Soapy hands set a shower's temperature with this handle. It has to give good hold at any angle, and stand 3 N m.

Datum: the front face of the round drum that it turns, on its axis, outward positive.
- The drum carries a hexagon spigot, 8 across flats and 8 long, one flat facing down. A screw head of Ø7 sits on its end, from +8 to +12.
- Nothing should show from the front to hold the handle on, and it must come off for service.
- Flow controls of Ø32 stand 67 above and below the axis and reach to +10.6. The handle turns 250° and leaves fingers room beside them.
- A button sticks out of the drum's side to radius 28.5, its axis at −8, and a finger must reach it.
- Nothing may pass +31.

It matches polished metal taps. 3,000 a year.

Four arms give a hold at any angle. Cutting a cross from solid wastes most of the metal, so it is hot forged in CW617N, then milled, broached, polished and plated. The dies part through the arms' axes, and the neck has 2° of draft.

The arms are Ø12 and span 75 mm, which leaves 13 mm to the flow controls. At 3 N m, opposite tips carry about 40 N each. A neck lifts the arms' axes to +14.5, so there are 8.5 mm between arms and drum for a finger going to the button. The front is at +20.5.

In the neck, a hexagon socket 8.1 across flats and 8.5 deep takes the torque. A Ø8.2 bore goes on to 13 mm and clears the screw head by 1 mm. The neck's end is Ø14.2, with 2.4 mm of wall at the socket's corners. An M3 set screw from below, 4 mm up, presses on the spigot's lower flat and can't be seen from the front.

The model, in FreeCAD:

```python
"""Cross handle.

The origin is where the arms' axes cross, 14.5 in front of the drum's front face; x is to the right, y up and z outward.
OVERRIDE_Z (the drum's back) and HANDLE_Z (the arms' axes) are levels from the valve's mounting surface; OVERRIDE_L is the drum's length.
"""

from math import cos, radians, sin, tan
import FreeCAD as App
import Part
from FreeCAD import Vector

EDGE_R = 0.5  # on the outer edges of the trim
OVERRIDE_L = 24
OVERRIDE_Z = 106.5
SPIGOT_AF = 8
ARM_D, ARM_SPAN, ARM_ANGLE, ARM_BLEND, HANDLE_Z = 12, 75, 45, 1, 145
NECK_D, NECK_L = 14.2, HANDLE_Z - OVERRIDE_Z - OVERRIDE_L
NECK_DRAFT = 2  # forged
SOCKET_AF, SOCKET_L, SOCKET_PILOT, PILOT_L, HANDLE_SCREW_Z = SPIGOT_AF + 0.1, 8.5, 8.2, 13, 4
SET_SCREW_D = 3


def make_bar(d, length, angle, seam):
    """A round bar with rounded ends, lying at an angle to the y axis."""
    bar = Part.makeCylinder(d / 2, length, Vector(0, 0, -length / 2))
    bar = bar.makeFillet(EDGE_R, [e for e in bar.Edges if isinstance(e.Curve, Part.Circle)])
    lying = App.Rotation(seam, Vector(), Vector(0, -1, 0), "ZXY")
    bar.Placement = App.Placement(Vector(), App.Rotation(Vector(0, 0, 1), angle) * lying)
    return bar


def crossing_edges(shape):
    """The edges where curved faces cross, neither circles nor lines."""
    return [e for e in shape.Edges if not isinstance(e.Curve, (Part.Circle, Part.Line))]


def make_handle_forging(stock=0):
    """Four arms and the neck, parted through the arms; stock lies on their ends."""
    slope = tan(radians(NECK_DRAFT))
    length = ARM_SPAN + 2 * stock
    # one bar is a hair thinner, so the blends run out over the crossing
    arms = make_bar(ARM_D, length, ARM_ANGLE, Vector(1, 0, 0)).fuse(
        make_bar(ARM_D - 0.04, length, -ARM_ANGLE, Vector(0, 0, 1))
    )
    arms = arms.makeFillet(ARM_BLEND, crossing_edges(arms))
    neck = Part.makeCone(
        NECK_D / 2 - stock * slope,
        NECK_D / 2 + NECK_L * slope,
        NECK_L + stock,
        Vector(0, 0, -NECK_L - stock),
    )
    forging = arms.fuse(neck)
    neck_face = next(f for f in forging.Faces if isinstance(f.Surface, Part.Cone))
    return forging.makeFillet(ARM_BLEND, crossing_edges(neck_face))


base = Vector(0, 0, -NECK_L)
pilot = Part.makeCylinder(SOCKET_PILOT / 2, PILOT_L, base)
socket_r = SOCKET_AF / cos(radians(30)) / 2
corners = [
    base + Vector(socket_r * cos(radians(a)), socket_r * sin(radians(a)), 0)
    for a in range(0, 360, 60)
]
socket = Part.Face(Part.makePolygon(corners + corners[:1])).extrude(Vector(0, 0, SOCKET_L))
set_screw = Part.makeCylinder(
    SET_SCREW_D / 2, NECK_D, Vector(0, 0, HANDLE_SCREW_Z - NECK_L), Vector(0, -1, 0)
)

result = make_handle_forging().cut(pilot).cut(socket).cut(set_screw)
Part.show(result)
```
